This carriage joins a robot's head to the guides on its fixed beam. Distances forward are from the tops of the guide blocks.

- Four ball blocks, centred ±24 mm along the beam and ±23.5 mm across it. Each has M3 threads on a 20 mm square, 3.5 mm deep.
- Belt anchor: M4 threads at ±7 mm along, 2.5 mm above centre.
- A fixed splash strip, 66 mm high and 1.9 mm thick, passes through the carriage with its back 10 mm forward.
- The head's plate bolts on in front with M4 at ±43 mm along and ±41 mm across, and dowels midway. Its turning axis lies 60 mm ahead of the joint.
- A tool sweeps 108 mm about that axis. At the end of travel the post's corner is 68 mm aside and 10 mm forward.
- A home flag needs two M3 threads in the left end, 7.5 and 14.5 mm below centre.
- 34 N hangs on the turning axis. Keep it light.
- 200 a year.

The swinging tool sets the depth. To clear the post, the axis must be √(108² - 68²) = 84 mm ahead of its corner, so 94 mm ahead of the blocks. Less the head's 60 mm, the carriage must be at least 34 mm deep. I make it 36, which leaves about 1.6 mm.

A solid block would be heavy and would stop the splash strip. So this is an 8 mm plate with an 8 mm rib, 28 mm high, along each long edge. The strip runs in the 74 mm channel, 2 mm in front of the plate, and the channel removes 0.55 kg.

It is milled from 6061, 98 x 90 mm: the block face first, then the channel. All screws in the plate are counterbored to stay below the strip. Under each M3 head 4.8 mm remains, so an 8 mm screw enters the block by 3.2 mm. The ribs carry the head's threads and two reamed dowel holes.

The model, in FreeCAD:

```python
"""X carriage: X runs along the beam, Y up and Z forward; the tops of the guide blocks are at Z = 13."""

import FreeCAD as App
import Part
from FreeCAD import Vector

NX = Vector(-1, 0, 0)
PZ = Vector(0, 0, 1)
BOTH = (-1, 1)
PLATE = 8
PITCH = {3: 0.5, 4: 0.7, 5: 0.8, 6: 1}
CLEAR = {3: 3.4, 4: 4.5, 6: 6.6}
SPOT_FACE = {3: (6.5, 3.2), 4: (8, 4.4), 6: (10.5, 6.5)}
DOWEL_DEPTH = 8.5
DOWEL_TIGHT = 3.98
RAIL_Y = 23.5
BLOCK_SIZE = (45.4, 27, 13)
BLOCK_SCREWS = (20, 20)
BLOCK_PITCH = 48
ANCHOR_SCREWS = [(s * 7, 2.5) for s in BOTH]
CARRIAGE_L, CARRIAGE_Z = 98, BLOCK_SIZE[2]
FLAG_SCREWS = (9, 16)
CHEEK = 8
CARRIAGE_W, RIB_H = 90, 28  # the ribs hold the head so far forward that the syringe holder turns clear of the uprights
RIB_Y = (CARRIAGE_W - PLATE) / 2
RIB_SCREWS, RIB_DOWELS = [(a * 43, b * RIB_Y) for a in BOTH for b in BOTH], [(0, b * RIB_Y) for b in BOTH]


def grid(dx, dy, x=0, y=0):
    return [(x + a * dx / 2, y + b * dy / 2) for a in BOTH for b in BOTH]


def on_z(points, z):
    return [Vector(x, y, z) for x, y in points]


def drill(body, points, way, d, depth):
    """Holes in the face that looks along way."""
    return body.cut([Part.makeCylinder(d / 2, depth, point - way * depth, way) for point in points])


def sink(body, points, way, d, depth):
    """A 90 degree cone at the mouth of holes of diameter d."""
    return body.cut([Part.makeCone(d / 2, d / 2 + depth, depth, point - way * depth, way) for point in points])


def tap(body, points, way, size, depth):
    """Blind threads, drilled three pitches deeper."""
    body = drill(body, points, way, size, depth)
    return drill(body, points, way, size - PITCH[size], depth + 3 * PITCH[size])


def counterbore(body, points, way, size, depth):
    body = drill(body, points, way, CLEAR[size], depth)
    return drill(body, points, way, *SPOT_FACE[size])


def reamed(body, points, way, d, depth):
    body = drill(body, points, way, d, depth)
    return sink(body, points, way, d, 0.3)


BLOCK_SEATS = grid(BLOCK_PITCH, 2 * RAIL_Y)
CARRIAGE_SCREWS = [p for seat in BLOCK_SEATS for p in grid(*BLOCK_SCREWS, *seat)]
HOME_FLAG = Vector(-CARRIAGE_L / 2, -RAIL_Y, CARRIAGE_Z + PLATE / 2)
FLAG_HOLES = [Vector(0, y, 0) for y in FLAG_SCREWS]


def carriage_plate(width, rib_h):
    """A plate on four ball blocks, with a rib along each side."""
    top = CARRIAGE_Z + PLATE
    side = [(width / 2, CARRIAGE_Z), (width / 2, top + rib_h), (width / 2 - CHEEK, top + rib_h), (width / 2 - CHEEK, top)]
    corners = [Vector(-CARRIAGE_L / 2, y, z) for y, z in side + [(-y, z) for y, z in side[::-1]]]
    body = Part.Face(Part.makePolygon(corners + corners[:1])).extrude(Vector(CARRIAGE_L, 0, 0))
    body = counterbore(body, on_z(CARRIAGE_SCREWS, top), PZ, 3, PLATE)
    body = counterbore(body, on_z(ANCHOR_SCREWS, top), PZ, 4, PLATE)
    return tap(body, [HOME_FLAG + hole for hole in FLAG_HOLES], NX, 3, 6)


top = CARRIAGE_Z + PLATE + RIB_H
carriage = carriage_plate(CARRIAGE_W, RIB_H)
carriage = tap(carriage, on_z(RIB_SCREWS, top), PZ, 4, 8)
carriage = reamed(carriage, on_z(RIB_DOWELS, top), PZ, DOWEL_TIGHT, DOWEL_DEPTH)

result = carriage
Part.show(result)
```
